One washer should serve every shaft end in the robot's lift, each time under an M8 cap screw with a 13 mm head. There are four places for it:

- Cam shafts: it holds a bearing's inner ring, 30 mm bore and 40.4 outside. The outer ring starts at 41 and must stay free.
- Guide posts, lower end: it is the collar that stops a 25 mm post from leaving its block, whose hole is 33 mm.
- Guide posts, upper end: it clamps a plate with a 17.5 mm hole.
- Pinion: it holds a hub with a 32 mm bore and 50 outside.

The posts pull on it with about 0.3 kN when someone loads the raised deck's edge. Indoors, lightly oiled. 650 a year.

The two tightest neighbours set the diameter. It must overlap the 33 mm hole of the guide block, yet stay inside the bearing's outer ring at 41. At 38 mm it covers 2.5 mm all round the hole and 4 mm of the inner ring, and clears the outer ring by 1.5 mm.

At 5 mm thick it bridges the 32 mm bore from a 13 mm screw head, but not at an M8 screw's usual 25 N m. That pulls with 25 / (0.2 x 0.008) = 15.6 kN and bends the edge of the washer's hole to about 880 MPa, while the bar yields near 375, so the washer would dish. So on the cam shafts and the pinion the screws are tightened to only 8 N m, with thread locker: 5 kN and about 280 MPa. The model notes this beside the washer's sizes. On the posts the washer is backed to within 17.5 mm or closer, and takes the full 25 N m. The hole is 9 mm, the normal clearance for M8.

It is turned and parted from free-cutting bar, then faced on the side that bears, so that side is flat and square. That side's rim has only a 0.3 mm chamfer, to keep its contact width; the outer side has 1 mm. One size for all four places means one set-up and no washers to mix up at assembly; only the two torques must be kept apart.

The model, in build123d:

```python
"""End washer."""

from build123d import *

CLEAR = {3: 3.4, 4: 4.5, 5: 5.5, 6: 6.6, 8: 9, 10: 11}  # ISO 273 clearance holes
# Its M8 screw gets 8 N m and thread locker on the cam shafts and the pinion, where 25 N m would dish it, and 25 N m on the guide posts.
WASHER_D, WASHER_T = 38, 5
END_WASHER = [(CLEAR[8], 0), (WASHER_D, 0, 0.3), (WASHER_D, WASHER_T, 1), (CLEAR[8], WASHER_T)]


def rounded(points, radius=0):
    """A polygon; a third number at a corner is its own radius."""
    with BuildSketch() as shape:
        with BuildLine():
            Polyline([p[:2] for p in points], close=True)
        make_face()
        for x, y, *own in points:
            if r := own[0] if own else radius:
                fillet(shape.vertices().sort_by_distance((x, y, 0))[0], r)
    return shape.sketch


def broken(profile):
    """A turned profile of (diameter, z); a third number chamfers that corner."""
    points, out = [Vector(p[0] / 2, p[1]) for p in profile], []
    for k, p in enumerate(points):
        ends = [p + (points[(k + i) % len(points)] - p).normalized() * profile[k][2] for i in (-1, 1)] if len(profile[k]) > 2 else [p]
        out += [(2 * e.X, e.Y) for e in ends]
    return out


def turned(profile):
    """The half section of a turned piece about z."""
    return Plane.XZ * rounded([(d / 2, z) for d, z in broken(profile)])


profile = END_WASHER

with BuildPart() as piece:
    revolve(turned(profile), Axis.Z)

result = piece.part
```
